- Job: closes the rear of a servo motor, fixes the rear bearing and carries the encoder. Datum: front face, z rearward, y up.
- Motor body: bore 55, 2.4 deep, liquid sealant on its face; 2 mm dowel right through at (-10.7, -27.6). Four M3 screws pass forward at (-15.5, 26), (-26, -15.5), (15.5, -26), (26, 15.5).
- Stator: its resin, 52 across at the end, reaches back to z = 0.7. Three 1.5 mm phase wires rise from it to the cable outlet at z = -0.65, side by side over 4.7 mm.
- Bearing 12 x 28 x 8, z = 4.5 to 12.5, pushed rearward by up to 164 N and sideways by 137 N. A front plate clamps it with 1 kN by three M2.5 screws from behind, radius 20.3, at 30, 150, 270°.
- Encoder: seat at z = 14.5, pilot 24, three M2.5 at radius 20.3, 60, 180, 300°.
- Cover: butts at z = 8, bore 54, 1.5 mm O-ring; M3 screws at the mirrored places (x reversed).
- Cable outlet on top, y = 30: two M2.5 at x = ±8.5, z = 3.45. Below: M3 earth lug, fitted from above.
- Coolant drips; 20,000 a year.

Bearing and encoder must share one axis, so their bores are turned in the same casting. I die-cast A380, parted at the front face so that the die opens straight, and machine the fits.

The bearing rests rearward on a shoulder with a 24 mm hole. The 164 N push and the plate's 1 kN spread over about 140 mm², 8.3 MPa, so 2 mm of shoulder is enough, and the same 24 mm bore takes the encoder's pilot. Pads run out from the bearing boss to the encoder's screws; between them the casting is hollow.

The rear spigot carries the O-ring in a 51.6 mm groove: 1.2 mm of room for a 1.5 mm cord, a 20% squeeze. The body screws' heads sink 3.5 mm, below the cover's face.

The top is milled flat for the outlet, and its two threads are blind so that they cannot leak. A slot milled down to y = 22.5 gives the earth lug a bare seat, left unpainted.

The model, in FreeCAD:

```python
"""Rear bracket."""

import math
import FreeCAD as App
import Part
from FreeCAD import Vector

SIDE = 60
FLAT_W = 39                     # the flats between the corner notches
EDGE_R = 1
LOBE_XY, LOBE_R = 18.3, 4.6     # the lobe in each notch of bracket and cover
BRACKET_AT = 54.5
COVER_AT = 62.5
BRACKET_T = COVER_AT - BRACKET_AT
STOCK = 0.5                     # on the machined faces of castings
DRAFT_OUT, DRAFT_IN = 1.7, 4
BLEND_R = 0.5                   # in the inside corners of castings and mouldings
LEAD = 0.4                      # lead-in chamfer
PLAY = 0.04                     # off each spigot
M3, M25 = (3, 0.5), (2.5, 0.45)
M3_CLEAR, M25_CLEAR = 3.4, 2.9
EAR_X, EAR_Y = 15.5, 26
BODY_SCREWS = [(-EAR_X, EAR_Y), (-EAR_Y, -EAR_X), (EAR_X, -EAR_Y), (EAR_Y, EAR_X)]
COVER_SCREWS = [(-x, y) for x, y in BODY_SCREWS]
HEAD_BORE_D, HEAD_BORE_DEPTH = 6, 3.5
DOWEL_XY = (-10.7, -27.6)
DOWEL_D = 2
SPIGOT_L = 2
REAR_BEARING, REAR_BEARING_AT = (12, 28, 8, 17.1, 4.8), 59
BEARING_FIT = 0.01              # k5 on the shaft, so the bearings are C3; H7 in the housing
RETAINER_GAP = 0.4              # under its lobes; 0.13 is left with the narrowest ring, so it always bears on the ring
FRAME_MOUTH = 55
ROOM_D, WEB_Z = 53, 5.5
STOP_Z = REAR_BEARING_AT + RETAINER_GAP - BRACKET_AT
SEAT_END_Z = REAR_BEARING_AT + REAR_BEARING[2] - BRACKET_AT
REAR_BOSS_D, REAR_BOSS_Z, SHOULDER_D = 34, 14.5, 24
COVER_SPIGOT_D, COVER_SPIGOT_ID, COVER_SPIGOT_L = 54, 47, 3.9
ORING_GROOVE_D = 51.6
ORING_GROOVE_W = 2
ORING_LAND = 1
SCREW_R = 20.3                  # the circle of all screws inside
RETAINER_ANGLES = (30, 150, 270)
CARRIER_ANGLES = (60, 180, 300)
PAD_W = 5.6
WIRE_SLOT_W, WIRE_SLOT_R = 8.8, 3
EARTH_X, EARTH_Y, EARTH_Z = -1.35, 22.5, 3.65  # the earth screw's seat, on the floor of the slot
EARTH_BOSS_W, EARTH_BOSS_Y, EARTH_BOSS_Z = 8.4, 16.8, 1
RETAINER_LOBE_R = 3.6
POST_TAP_DEPTH, POST_DRILL_DEPTH = 6.3, 7.2
OUTLET_TAP_DEPTH, OUTLET_DRILL_DEPTH = 3.5, 4.2  # blind, so that no screw passes a gasket
POWER_AT = 55.25
POWER_W = 22
POWER_SCREW_X = 8.5
POWER_SCREW_Z = 2.7

ORIGIN, Z_AXIS = Vector(0, 0, 0), Vector(0, 0, 1)


def tan(angle):
    return math.tan(math.radians(angle))


def polar(radius, angle):
    return radius * math.cos(math.radians(angle)), radius * math.sin(math.radians(angle))


def polygon(points):
    return Part.makePolygon(points + points[:1])


def turned(*points):
    """A solid turned about Z from its (radius, z) outline."""
    return Part.Face(polygon([Vector(0, r, z) for r, z in points])).revolve(ORIGIN, Z_AXIS, 360)


def bores(places, d, z, depth):
    """Cylinders from the level z down."""
    return [Part.makeCylinder(d / 2, depth, Vector(x, y, z - depth)) for x, y in places]


def through(places, d):
    return bores(places, d, 20, 30)


def drafted(section, z, amount, angle):
    """A section(z, inset) pulled along Z, its sides leaning in by the draft."""
    return Part.makeLoft([section(z, 0), section(z + amount, abs(amount) * tan(angle))], True, True)


def drafted_block(x0, x1, y0, y1, z, amount, angle):
    def section(level, inset):
        return polygon([Vector(x0 + inset, y0 + inset, level), Vector(x1 - inset, y0 + inset, level),
                        Vector(x1 - inset, y1 - inset, level), Vector(x0 + inset, y1 - inset, level)])
    return drafted(section, z, amount, angle)


def drafted_disc(place, z, d, amount, angle):
    x, y = place
    end = d / 2 - abs(amount) * tan(angle)
    if amount < 0:
        return Part.makeCone(end, d / 2, -amount, Vector(x, y, z + amount))
    return Part.makeCone(d / 2, end, amount, Vector(x, y, z))


def inside_corners(part):
    """The edges at which two faces meet in a hollow."""
    edges, normals = {}, {}
    for face in part.Faces:
        for edge in face.Edges:
            key = edge.hashCode()
            edges[key] = edge
            middle = edge.valueAt((edge.FirstParameter + edge.LastParameter) / 2)
            normals.setdefault(key, []).append(face.normalAt(*face.Surface.parameter(middle)))
    corners = []
    for key, (a, *b) in normals.items():
        if b and math.degrees(a.getAngle(b[0])) > 20:
            edge = edges[key]
            middle = edge.valueAt((edge.FirstParameter + edge.LastParameter) / 2)
            if part.isInside(middle + (a - b[0]) * 0.02, 1e-6, False):
                corners.append(edge)
    return corners


def body_section(z, inset):
    """The square with its four notched corners and their lobes."""
    notch_r = 1.5 * EDGE_R
    near = FLAT_W / 2 + notch_r
    far = LOBE_XY + math.sqrt((LOBE_R + notch_r) ** 2 - (near - LOBE_XY) ** 2)
    lean = math.degrees(math.atan2(near - LOBE_XY, far - LOBE_XY))
    long, short = SIDE / 2 - EDGE_R, FLAT_W / 2 - EDGE_R
    # centre, radius, first and last angle of each arc in one corner
    corner = [
        (long, short, EDGE_R - inset, 0, 90),
        (far, near, notch_r + inset, 270, 180 + lean),
        (LOBE_XY, LOBE_XY, LOBE_R - inset, lean, 90 - lean),
        (near, far, notch_r + inset, 270 - lean, 180),
        (short, long, EDGE_R - inset, 0, 90),
    ]
    arcs = []
    for turn in (0, 90, 180, 270):
        spin = App.Rotation(Z_AXIS, turn)
        for x, y, r, start, end in corner:
            points = []
            for angle in (start, (start + end) / 2, end):
                dx, dy = polar(r, angle)
                points.append(spin.multVec(Vector(x + dx, y + dy, z)))
            arcs.append(points)
    edges = []
    for arc, following in zip(arcs, arcs[1:] + arcs[:1]):
        edges.append(Part.Arc(*arc).toShape())
        if arc[2].distanceToPoint(following[0]) > 1e-4:
            edges.append(Part.LineSegment(arc[2], following[0]).toShape())
    return Part.Wire(edges)


def outlet_section(z, inset):
    """The stock for the power outlet's seat, its 15 degree flanks reaching into the body."""
    top, foot = SIDE / 2 + STOCK, SIDE / 2 - 1
    top_x = POWER_W / 2 - inset * tan(7.5)
    foot_x = POWER_W / 2 + (top - foot) / tan(15) - inset / math.sin(math.radians(15))
    return polygon([Vector(-foot_x, foot, z), Vector(foot_x, foot, z),
                    Vector(top_x, top - inset, z), Vector(-top_x, top - inset, z)])


def wire_slot():
    """The way of the power cores through the bracket's top."""
    front = -SPIGOT_L - STOCK
    half, start = (WIRE_SLOT_W - STOCK) / 2, EARTH_Y + 3 * STOCK
    return drafted_block(-half, half, start, start + 14, front, WEB_Z - front, DRAFT_IN)


def bracket_casting():
    """The bracket as it leaves the die, which parts at the front face."""
    front, rear = -SPIGOT_L - STOCK, BRACKET_T + STOCK
    rim_end = BRACKET_T + COVER_SPIGOT_L + STOCK
    centre = (0, 0)
    casting = drafted(body_section, -STOCK, BRACKET_T + 2 * STOCK, DRAFT_OUT)
    # stock for the power outlet's seat
    casting = casting.fuse(drafted(outlet_section, -STOCK, BRACKET_T + 2 * STOCK, DRAFT_OUT)).removeSplitter()
    casting = casting.fuse(drafted_disc(centre, -STOCK, FRAME_MOUTH + 2 * STOCK + 0.2, -SPIGOT_L, DRAFT_IN).rotated(ORIGIN, Z_AXIS, 90)).removeSplitter()
    casting = casting.fuse(drafted_disc(centre, rear, COVER_SPIGOT_D + 2 * STOCK + 0.2, COVER_SPIGOT_L, DRAFT_IN - 1)).removeSplitter()
    # the room for the stator's leads, and their slot; the room's seam lies in the slot
    casting = casting.cut(drafted_disc(centre, front, ROOM_D, WEB_Z - front, DRAFT_IN).rotated(ORIGIN, Z_AXIS, 90))
    casting = casting.cut(wire_slot()).removeSplitter()
    # the boss for the earth screw, and a stop under each lobe of the retainer
    casting = casting.fuse(drafted_block(-EARTH_BOSS_W / 2, EARTH_BOSS_W / 2, EARTH_BOSS_Y, EARTH_Y + STOCK,
                                         WEB_Z, EARTH_BOSS_Z - WEB_Z, DRAFT_IN)).removeSplitter()
    stops = [drafted_disc(polar(SCREW_R, a), WEB_Z, 2 * RETAINER_LOBE_R, STOP_Z - WEB_Z, 2 * DRAFT_IN) for a in RETAINER_ANGLES]
    casting = casting.multiFuse(stops).removeSplitter()
    # the rear: a trough round the bearing boss, with pads for the screws; the seams lie under a pad
    trough = drafted_disc(centre, rim_end, COVER_SPIGOT_ID + 0.6, BRACKET_T - rim_end, DRAFT_IN + 1)
    casting = casting.cut(trough.rotated(ORIGIN, Z_AXIS, CARRIER_ANGLES[0])).removeSplitter()
    boss = drafted_disc(centre, BRACKET_T, REAR_BOSS_D, REAR_BOSS_Z + STOCK - BRACKET_T, DRAFT_IN)
    casting = casting.fuse(boss.rotated(ORIGIN, Z_AXIS, CARRIER_ANGLES[0])).removeSplitter()
    pad = drafted_block(SCREW_R - 4.5, SCREW_R + 4.5, -(PAD_W + 0.6) / 2, (PAD_W + 0.6) / 2,
                        BRACKET_T, REAR_BOSS_Z + STOCK - BRACKET_T, DRAFT_IN)
    casting = casting.multiFuse([pad.rotated(ORIGIN, Z_AXIS, a) for a in CARRIER_ANGLES]).removeSplitter()
    casting = casting.cut(drafted_disc(centre, WEB_Z, REAR_BEARING[1] - 0.6, SEAT_END_Z - STOCK - WEB_Z, DRAFT_IN))
    casting = casting.cut(drafted_disc(centre, SEAT_END_Z - STOCK, SHOULDER_D - 0.8, 4, 2 * DRAFT_IN)).removeSplitter()
    casting = casting.Solids[0]
    return casting.makeFillet(BLEND_R, inside_corners(casting))


front, rear = (FRAME_MOUTH - PLAY) / 2, (COVER_SPIGOT_D - PLAY) / 2
bore = (REAR_BEARING[1] + BEARING_FIT) / 2
rim_end, shoulder, room = BRACKET_T + COVER_SPIGOT_L, SHOULDER_D / 2, ROOM_D / 2 - 1
bracket = bracket_casting()
# front spigot
bracket = bracket.cut(turned((SIDE, 0), (front, 0), (front, LEAD - SPIGOT_L), (front - LEAD, -SPIGOT_L), (room, -SPIGOT_L),
                             (room, -SPIGOT_L - 1), (SIDE, -SPIGOT_L - 1)))
# bearing seat, the carrier's pilot bore and its face
bracket = bracket.cut(turned((0, WEB_Z), (bore + LEAD, WEB_Z), (bore, WEB_Z + LEAD), (bore, SEAT_END_Z), (shoulder, SEAT_END_Z),
                             (shoulder, REAR_BOSS_Z), (SIDE, REAR_BOSS_Z), (SIDE, REAR_BOSS_Z + 1), (0, REAR_BOSS_Z + 1)))
# rear spigot with the O-ring's groove
bracket = bracket.cut(turned((SIDE, BRACKET_T), (rear, BRACKET_T), (rear, rim_end - LEAD), (rear - LEAD, rim_end), (COVER_SPIGOT_ID / 2, rim_end),
                             (COVER_SPIGOT_ID / 2, REAR_BOSS_Z), (SIDE, REAR_BOSS_Z)))
groove_z = BRACKET_T + ORING_LAND
bracket = bracket.cut(turned((ORING_GROOVE_D / 2, groove_z), (SIDE / 2, groove_z),
                             (SIDE / 2, groove_z + ORING_GROOVE_W), (ORING_GROOVE_D / 2, groove_z + ORING_GROOVE_W)))
bracket = bracket.cut(through(BODY_SCREWS, M3_CLEAR))
bracket = bracket.cut(through([polar(SCREW_R, a) for a in RETAINER_ANGLES], M25_CLEAR))
bracket = bracket.cut(bores(BODY_SCREWS, HEAD_BORE_D, BRACKET_T, HEAD_BORE_DEPTH))
bracket = bracket.cut(through(COVER_SCREWS, M3[0]))
bracket = bracket.cut(through([DOWEL_XY], DOWEL_D))
carrier_screws = [polar(SCREW_R, a) for a in CARRIER_ANGLES]
bracket = bracket.cut(bores(carrier_screws, M25[0], REAR_BOSS_Z, POST_TAP_DEPTH))
bracket = bracket.cut(bores(carrier_screws, M25[0] - M25[1], REAR_BOSS_Z, POST_DRILL_DEPTH))
# the power outlet's seat, milled level with the frame, and its two threads
bracket = bracket.cut(Part.makeBox(2 * SIDE, 10, 40, Vector(-SIDE, SIDE / 2, -10)))
seat_z = POWER_AT + POWER_SCREW_Z - BRACKET_AT
for d, depth in ((M25[0], OUTLET_TAP_DEPTH), (M25[0] - M25[1], OUTLET_DRILL_DEPTH)):
    bracket = bracket.cut([Part.makeCylinder(d / 2, depth, Vector(x, SIDE / 2, seat_z), Vector(0, -1, 0))
                           for x in (-POWER_SCREW_X, POWER_SCREW_X)])
# the slot is milled down to the earth screw's seat, which stays bare
slot = Part.makeBox(WIRE_SLOT_W, SIDE / 2, 15, Vector(-WIRE_SLOT_W / 2, EARTH_Y, EARTH_Z + WIRE_SLOT_R - 15))
slot = slot.makeFillet(WIRE_SLOT_R, [e for e in slot.Edges if e.BoundBox.YLength > 1])
bracket = bracket.cut(slot)
bracket = bracket.cut(Part.makeCylinder(M3[0] / 2, EARTH_Y - EARTH_BOSS_Y + 2 * M3[1], Vector(EARTH_X, EARTH_Y, EARTH_Z), Vector(0, -1, 0)))

result = bracket
Part.show(result)
```
